Grit that falls on the inside of a conveyor's return run would be carried into the tail drum. Design the blade that wipes it off first. The belt is 600 mm wide, has a smooth rubber inner face and passes at 1.25 m/s.

Heights count from that face, lengths from the belt's middle. A steel bar crosses above the belt, turned 20° from square so that dirt leaves at the side. Its flat face toward the oncoming belt carries the blade. The bar's lower edge is 10.6 mm up, and it has four holes for M8 bolts at 90 and 270 mm to each side, 34 mm up. The boom's beams are 644 mm apart.

The blade should press about 1 mm into the belt's path, must not cut the rubber, and has to be reset as it wears. It gets wet. We fit 300 a year.

The blade is the piece that should wear, not the belt, so I make it of HDPE, which is softer than steel on the rubber and doesn't rust. It is sawn from 8 mm strip, 630 × 60 mm, and only the slots are milled.

Set at 20°, it sweeps 630 × cos 20° = 592 mm of the belt, which leaves about 4 mm unwiped at each edge and keeps it well clear of the beams.

The four slots are 9 mm wide and allow 8 mm of height setting. With the bolts at their lower ends, 35 mm above the wiping edge, a new blade presses 34 - 35 = -1 mm into the belt's path. As the edge wears, the blade is let down, until 8 mm is used up.

The edge stands only 11.6 mm below the steel bar, so the 8 mm plastic is backed almost down to the belt and can't fold under.

CAD program (build123d, mm):

```python
"""Scraper blade. y counts up from its wiping edge, which is set 1 mm below the belt's inner face."""

from build123d import *

SCRAPER_WEAR = 8
BLADE_L, BLADE_H, BLADE_T, BLADE_HOLE, BLADE_XS = 630, 60, 8, 35, (-270, -90, 90, 270)
METRIC = {4: (7, 2.8, 3.2, 4.3, 9, 0.8, 4.5), 5: (8, 3.5, 4.7, 5.3, 10, 1, 5.5), 6: (10, 4, 5.2, 6.4, 12, 1.6, 6.6), 8: (13, 5.3, 6.8, 8.4, 16, 1.6, 9),
          10: (16, 6.4, 8.4, 10.5, 20, 2, 11), 12: (18, 7.5, 10.8, 13, 24, 2.5, 13.5), 16: (24, 10, 14.8, 17, 30, 3, 17.5), 20: (30, 12.5, 18, 21, 37, 3, 22)}
CLEAR = {d: row[6] for d, row in METRIC.items()}

with BuildPart() as blade:
    with BuildSketch():
        Rectangle(BLADE_L, BLADE_H, align=(Align.CENTER, Align.MIN))
        with Locations(*[(x, BLADE_HOLE + SCRAPER_WEAR / 2) for x in BLADE_XS]):  # a worn blade is set lower
            SlotCenterToCenter(SCRAPER_WEAR, CLEAR[8], rotation=90, mode=Mode.SUBTRACT)
    extrude(amount=BLADE_T)

result = blade.part
```
